Closing the release valve of a 700 bar hand-pumped cutter means holding a 5 mm ball on a 3.5 mm hole. We need the stem that does it, turned by a knob. Depths are from the face of the valve block.
- The block's bore is 10 mm to a depth of 13.5 mm, M8 to 24.5 mm, and 6.8 mm beyond. The seated ball's near side is 26.7 mm deep.
- Released oil must flow past the stem's tip to a drilling 23.5 mm deep. It is at reservoir pressure and must not leak out along the stem.
- A fixed 4 mm pin crosses the bore 10.6 mm deep, its axis 4.8 mm to one side of the stem's. It must stop the stem after one turn of opening.
- The knob has an 8 mm bore, 14 mm deep, and an M4 set screw 6 mm from its end. Its 18 mm hub must stay clear of the block, which stands 1 mm proud around the face, a 16 mm spot face.
- Yearly quantity: 600.

Oil pushes the ball back with 9.62 mm² × 70 MPa = 673 N. An M8 × 1.25 thread, 8 mm long, takes that thrust and locks itself, so the valve stays shut without a hand on it.

Ahead of the thread, a 5 mm tip leaves 0.9 mm all round in the 6.8 mm chamber for the returning oil. The tip is hardened, since the ball bears on it at a point.

Behind the thread the stem is necked to 5 mm over 6 mm of length. The stop pin passes beside this neck with 0.3 mm to spare, and the end of the thread meets it after 1.25 mm, one turn. The neck carries the closing torque: 673 N × 8 mm × 0.2 = 1.1 N·m, or about 44 MPa.

A 9.92 mm land carries an O-ring in a groove. Its shoulder stands 2.3 mm outside the face and seats the knob, 1.3 mm clear of the block around it; the knob's screw bears on a flat. The stem is turned from both ends in C45.

The part in CadQuery (millimetres):

```python
"""Release stem. Heights run from its tip out toward the knob; with the valve shut, the tip is 26.7 mm deep in the block."""

import cadquery as cq

RELEASE_PORT = [(10, 13.5, 180), (8, 24.5, 180), (6.8, 30, 118), (3.5, 42, 118)]
STEM_SHOULDER = 29
STEM_L = 41
STEM_END_D = 8
STEM_FLAT = 3.3
STEM_GROOVE = (7.6, 21, 2.2)
STEM_RELIEF = (5, 13, 6)


def steps(start, *lands):
    """The (radius, z) contour of a shaft; a land is diameter, end, chamfer at its start, chamfer at its end."""
    contour = []
    for d, end, first, last in lands:
        contour += [(d / 2 - first, start), (d / 2, start + first), (d / 2, end - last), (d / 2 - last, end)]
        start = end
    return list(dict.fromkeys(contour))


def turned(contour, *grooves):
    """The solid inside a contour about Z, less its grooves."""
    body = (
        cq.Workplane("XZ")
        .polyline([(0, contour[0][1]), *contour, (0, contour[-1][1])])
        .close()
        .revolve(360, (0, 0), (0, 1))
    )
    for root, start, width in grooves:
        ring = (
            cq.Workplane("XZ")
            .moveTo(root / 2, start)
            .rect(root, width, centered=False)
            .revolve(360, (0, 0), (0, 1))
        )
        body = body.cut(ring)
    return body


STEM = steps(0, (5, 5, 0.3, 0), (RELEASE_PORT[1][0], sum(STEM_RELIEF[1:]), 0.8, 0), (RELEASE_PORT[0][0] - 0.08, STEM_SHOULDER, 0.5, 0),
             (STEM_END_D - 0.05, STEM_L, 0, 0.5))

# flat for the knob's set screw
flat = (
    cq.Workplane("XY", origin=(STEM_FLAT + STEM_END_D / 2, 0, STEM_SHOULDER + 2))
    .box(STEM_END_D, STEM_END_D, STEM_L, centered=(True, True, False))
)

result = turned(STEM, STEM_RELIEF, STEM_GROOVE).cut(flat)
```
